A stereo camera looks ahead from the hood of a self-driving car. The hood slopes at 39 degrees, and the camera must stand level.

Datum: the line across the car where this part's underside meets the plate on the hood.

- Camera: 175 mm wide, 30 mm high, 43 mm deep and 170 g. Its single 1/4-20 thread is underneath at mid-depth, 87 mm ahead of the datum, and its underside at most 5 mm above it.
- The hood is 4.3 mm ABS. A 1 mm aluminium plate stiffens it here, and this part lies on that plate.
- The hood takes two M5 screws, 55 mm to either side of the middle and 22 mm up the slope.
- The camera's lead, 5 mm thick, passes through a 16 mm hole in the hood and its plate, midway between the screws, in a grommet with a 12 mm bore.
- Nothing may enter the lenses' view.
- Shaking must not blur the picture; shocks reach 10 g.
- Outdoors, in sun and rain. One a year.

One bend of 39 degrees turns the hood's slope into a level shelf, so this is a strip of 5052 sheet, laser-cut, folded and powder-coated.

Stiffness sets the thickness. Held fast at the bend, a shelf 3 mm thick and 160 mm wide sags only 0.02 mm under the camera, 87 mm out, and its own 135 g, which puts its own vibration above 100 Hz. A 10 g shock stresses it to about 9 MPa.

The hood is far softer. A flat ABS panel of its size, about 0.5 m by 1 m, vibrates at roughly 16 Hz, so the shelf's stiffness alone doesn't keep the picture sharp. Check the picture on a rough road before the car steers by it; if it blurs, the hood needs a rib bonded underneath.

The shelf reaches 105 mm forward and ends 4 mm behind the camera's front face, out of the lenses' view. It is also a little narrower than the camera. A 6.6 mm hole takes the tripod screw from below.

The leg runs 38 mm up the hood, with 5.5 mm holes for the two screws. Between them a 16 mm hole lines up with those in the plate and the hood, so that one grommet guards the lead through all three. It leaves a gap of 3.5 mm round the lead, which must be filled with sealant to keep the rain out.

The model, in FreeCAD:

```python
"""Camera shelf. Its origin lies where its underside meets the plate."""

import math
import FreeCAD as App
import Part
from FreeCAD import Vector


def sin(degrees):
    return math.sin(math.radians(degrees))


def cos(degrees):
    return math.cos(math.radians(degrees))


def tan(degrees):
    return math.tan(math.radians(degrees))


SIDES = (1, -1)
CLEAR = {3: 3.4, 4: 4.5, 5: 5.5, 6: 6.6, 8: 9, 10: 11, 12: 13}  # clearance holes, ISO 273
HOOD_Y, HOOD_Z, HOOD_SLOPE = -200, 710, 39
COWL_Z = 1019
CAMERA_H = 30
CAMERA_DEPTH = 43
CAMERA_Y = -95
CAMERA_Z = 885
SHELF_W, SHELF_SCREW_X, SHELF_SCREW_UP = 160, 55, 22
LINER_T = 1


def bore(shape, d, z0, z1, at=((0, 0),), on=App.Placement()):
    """Cut cylinders from z0 to z1 at these places of a plane."""
    axis = on.Rotation.multVec(Vector(0, 0, 1))
    return shape.cut([Part.makeCylinder(d / 2, z1 - z0, on.multVec(Vector(u, v, z0)), axis) for u, v in at])


SCREEN = App.Placement(Vector(0, HOOD_Y + (COWL_Z - HOOD_Z) / tan(HOOD_SLOPE), COWL_Z), App.Rotation(Vector(1, 0, 0), HOOD_SLOPE))
SHELF_T = 3
SHELF_V = (CAMERA_Z - CAMERA_H / 2 - SHELF_T - LINER_T * cos(HOOD_SLOPE) - COWL_Z) / sin(HOOD_SLOPE)  # where the camera's shelf meets its plate on the hood
SHELF_SCREWS = [(s * SHELF_SCREW_X, SHELF_SCREW_UP) for s in SIDES]
SHELF = SCREEN.multVec(Vector(0, SHELF_V, LINER_T))
SHELF_SLOPE, SHELF_LEG = App.Placement(Vector(0, 0, 0), SCREEN.Rotation), SHELF_SCREW_UP + 16
SHELF_FRONT = CAMERA_Y - SHELF.y - CAMERA_DEPTH / 2 + 4

# Sheet bent with an inside radius of its thickness
x0 = -SHELF_W / 2
bend = Vector(x0, -2 * SHELF_T * tan(HOOD_SLOPE / 2), 2 * SHELF_T)
outer, inner = [
    [bend + Vector(0, r * sin(a), -r * cos(a)) for a in (0, HOOD_SLOPE / 2, HOOD_SLOPE)]
    for r in (2 * SHELF_T, SHELF_T)
]
front_low = Vector(x0, SHELF_FRONT, 0)
front_high = Vector(x0, SHELF_FRONT, SHELF_T)
leg_low = SHELF_SLOPE.multVec(Vector(x0, SHELF_LEG, 0))
leg_high = SHELF_SLOPE.multVec(Vector(x0, SHELF_LEG, SHELF_T))
profile = Part.Wire([
    Part.LineSegment(front_low, outer[0]).toShape(),
    Part.Arc(*outer).toShape(),
    Part.LineSegment(outer[2], leg_low).toShape(),
    Part.LineSegment(leg_low, leg_high).toShape(),
    Part.LineSegment(leg_high, inner[2]).toShape(),
    Part.Arc(*reversed(inner)).toShape(),
    Part.LineSegment(inner[0], front_high).toShape(),
    Part.LineSegment(front_high, front_low).toShape(),
])
shelf = Part.Face(profile).extrude(Vector(SHELF_W, 0, 0))

# Round the two front corners
corners = [
    e for e in shelf.Edges
    if abs(e.CenterOfMass.y - SHELF_FRONT) < 0.01 and abs(abs(e.CenterOfMass.x) - SHELF_W / 2) < 0.01
]
shelf = shelf.makeFillet(5, corners)

shelf = bore(shelf, 6.6, -1, SHELF_T + 1, [(0, CAMERA_Y - SHELF.y)])  # 1/4-20 tripod screw, ISO 1222
shelf = bore(shelf, CLEAR[5], -1, SHELF_T + 1, SHELF_SCREWS, SHELF_SLOPE)
shelf = bore(shelf, 16, -1, SHELF_T + 1, [(0, SHELF_SCREW_UP)], SHELF_SLOPE)

result = shelf
Part.show(result)
```
